Design the endless track for one side of a 55 kg skid-steered robot. It drives on turf, gravel and wet concrete, and 300 are needed a year.

Neighbours, measured from the wheel axes and the track's mid-plane:

- Drive wheel and idler: 146.8 mm in diameter, 56 mm wide, axes 435 mm apart. The idler can move 18 mm in and 7 mm out.
- The drive wheel has 16 gaps, 22 mm wide across the track. Along it they measure 13.4 mm at 64.4 mm radius and 16.7 mm at 72.4 mm.
- Idler and three 60 mm rollers have a middle groove 22 mm wide and 10 mm deep.
- The ground is 90 mm below the axes; the deck is 112 mm above them.
- The hull wall is 47 mm inward of the mid-plane, the deck's edge 41 mm outward.

Peak pull is 235 N. The pitch must not drift under it. The track must also slide sideways when the vehicle turns.

Pitch comes first. With a 6 mm belt and its cord at mid-thickness, the pitch circle is 152.8 mm, and 16 gaps give 30 mm. Two runs of 435 mm plus one turn of 480 mm make 1,350 mm, exactly 45 pitches.

The belt is natural rubber, press-moulded round two 30 mm bands of aramid cord, each of 20 turns. At an estimated stiffness of 273 kN, 235 N stretches a pitch by 235 × 30 / 273,000 = 0.03 mm, which the gaps take easily.

Each band ends 3 mm inside the belt's edge. With two more turns it would be 33 mm wide and run right out to the edge, where no rubber would cover it and gravel and concrete would fray the cord.

One lug per pitch both drives and guides. It is 20 mm wide and 9 mm high, 1 mm clear of the groove on each side and at its floor. It tapers from 16 to 8 mm along the belt, so it enters the gaps freely.

Outside, each pitch has a cross bar with four separate blocks, drafted 15° so that the mould's segments draw outward. The tread stands 10.6 mm above the belt and reaches the 90 mm radius. At 72 mm wide, the track clears the wall by 11 mm and stays 5 mm inside the deck's edge.

The model, in CadQuery:

```python
"""Track. An endless belt of natural rubber, cured round its cord: X along the vehicle, Y up, Z across; origin midway between the wheel axes, in the track's mid-plane."""

import math
import cadquery as cq

SIDES = (-1, 1)  # left, right
TRACK_W = 72
TRACK_PITCH = 30
TEETH = 16
BELT_T = 6
TRACK_PITCHES = 45
AXLE_Z = 90
ROW_ANGLE = 14  # a tread row of the left track above the level of the idler's axle; the right track is half a pitch on
PITCH_R = TEETH * TRACK_PITCH / (2 * math.pi)
WHEEL_D = 2 * PITCH_R - BELT_T
WHEELBASE = (TRACK_PITCHES - TEETH) / 2 * TRACK_PITCH
BAR_L, BAR_H, TREAD_DRAFT = 14, 5, 15
BLOCKS, BLOCK_PITCH, BLOCK_W, BLOCK_L, VENT_D = 4, 18.5, 11.5, 10, 2.5
LOW_RIB_L, LOW_RIB_H = 3, 2
LUG_L, LUG_TIP_L, LUG_W, LUG_TIP_W, LUG_H = 16, 8, 20, 16, 9  # drive and guide lugs
CORD_W, CORD_T, CORD_COVER = 30, 1, 3  # two bands of aramid cord on the pitch line, and the rubber that covers them at the belt's edges
CORD_OUT = (TRACK_W - CORD_W) / 2 - CORD_COVER


def on_track(run):
    """The place on the belt's pitch line, so far up and forward from its rear tip: X along the belt, Z outward."""
    quarter = math.pi * PITCH_R / 2
    half, run = divmod(run + quarter, 2 * quarter + WHEELBASE)
    angle = math.radians(270) - min(run, 2 * quarter) / PITCH_R
    normal = cq.Vector(math.cos(angle), math.sin(angle), 0)
    place = cq.Vector(max(run - 2 * quarter, 0) - WHEELBASE / 2, 0, 0) + normal * PITCH_R
    plane = cq.Plane(origin=place, xDir=cq.Vector(normal.y, -normal.x, 0), normal=normal)
    return cq.Location((0, 0, 0), (0, 0, 1), 180 * half) * cq.Location(plane)


def cross_bar(root_l, top_l, height):
    """A bar across the whole belt, narrower at its top."""
    return (
        cq.Workplane("XZ")
        .polyline([(-root_l / 2, 0), (root_l / 2, 0), (top_l / 2, height), (-top_l / 2, height)])
        .close()
        .extrude(TRACK_W / 2, both=True)
    )


def tread_row():
    """A cross bar with its four blocks, and the lug inside the belt."""
    lean, bar_top, tip = math.tan(math.radians(TREAD_DRAFT)), BELT_T / 2 + BAR_H, AXLE_Z - PITCH_R
    flare, lug_root = 2 * lean * (tip - bar_top), 1 + 2 / LUG_H
    bar = cross_bar(BAR_L + 2 * lean * bar_top, BAR_L, bar_top)
    blocks = (
        cq.Workplane("XY", origin=(0, 0, bar_top))
        .rarray(BLOCK_PITCH, BLOCK_PITCH, 1, BLOCKS)
        .rect(BLOCK_L + flare, BLOCK_W + flare)
        .extrude(tip - bar_top, taper=TREAD_DRAFT)
    )
    # marks of the mould's vents
    vent = cq.Solid.makeCone(0, VENT_D / 2, VENT_D / 4)
    vents = (
        cq.Workplane("XY", origin=(0, 0, tip - VENT_D / 4))
        .rarray(BLOCK_PITCH, BLOCK_PITCH, 1, BLOCKS)
        .eachpoint(lambda loc: vent.moved(loc), True)
    )
    root_l, root_w = LUG_TIP_L + (LUG_L - LUG_TIP_L) * lug_root, LUG_TIP_W + (LUG_W - LUG_TIP_W) * lug_root
    lug = (
        cq.Workplane("XY")
        .wedge(root_l, LUG_H + 2, root_w, (root_l - LUG_TIP_L) / 2, (root_w - LUG_TIP_W) / 2, (root_l + LUG_TIP_L) / 2, (root_w + LUG_TIP_W) / 2,
               centered=(True, False, True))
        .rotate((0, 0, 0), (1, 0, 0), -90)
        .translate((0, 0, 2 - BELT_T / 2))
    )
    return bar.union(blocks).cut(vents).union(lug)


def low_rib():
    return cross_bar(LOW_RIB_L + 2 * (LOW_RIB_H + 1) / math.tan(math.radians(60)), LOW_RIB_L, LOW_RIB_H + 1)


ROWS = [math.radians(ROW_ANGLE) * PITCH_R + k * TRACK_PITCH for k in range(TRACK_PITCHES)]


def endless_band(outer_d, inner_d, width):
    """A flat band round both wheels, centred on the mid-plane."""
    return (
        cq.Workplane("XY", origin=(0, 0, -width / 2))
        .slot2D(WHEELBASE + outer_d, outer_d)
        .moveTo(0, 0)
        .slot2D(WHEELBASE + inner_d, inner_d)
        .extrude(width)
    )


def make_track_cord():
    """20 turns of dipped aramid cord, wound endless. Two bands have an EA of 273 kN, so the peak pull adds 0.03 to a pitch. The turns are one band"""
    return endless_band(2 * PITCH_R + CORD_T, 2 * PITCH_R - CORD_T, CORD_W)


row, rib, cord = tread_row().val(), low_rib().val(), make_track_cord()
rows = (
    cq.Workplane("XY")
    .pushPoints([on_track(run) for run in ROWS])
    .eachpoint(lambda loc: row.moved(loc), True)
)
ribs = (
    cq.Workplane("XY")
    .pushPoints([on_track(run + TRACK_PITCH / 2) * cq.Location((0, 0, BELT_T / 2 - 1)) for run in ROWS])
    .eachpoint(lambda loc: rib.moved(loc), True)
)
track = endless_band(WHEEL_D + 2 * BELT_T, WHEEL_D, TRACK_W).union(rows).union(ribs)
for side in SIDES:
    track = track.cut(cord.translate((0, 0, side * CORD_OUT)))

result = track
```
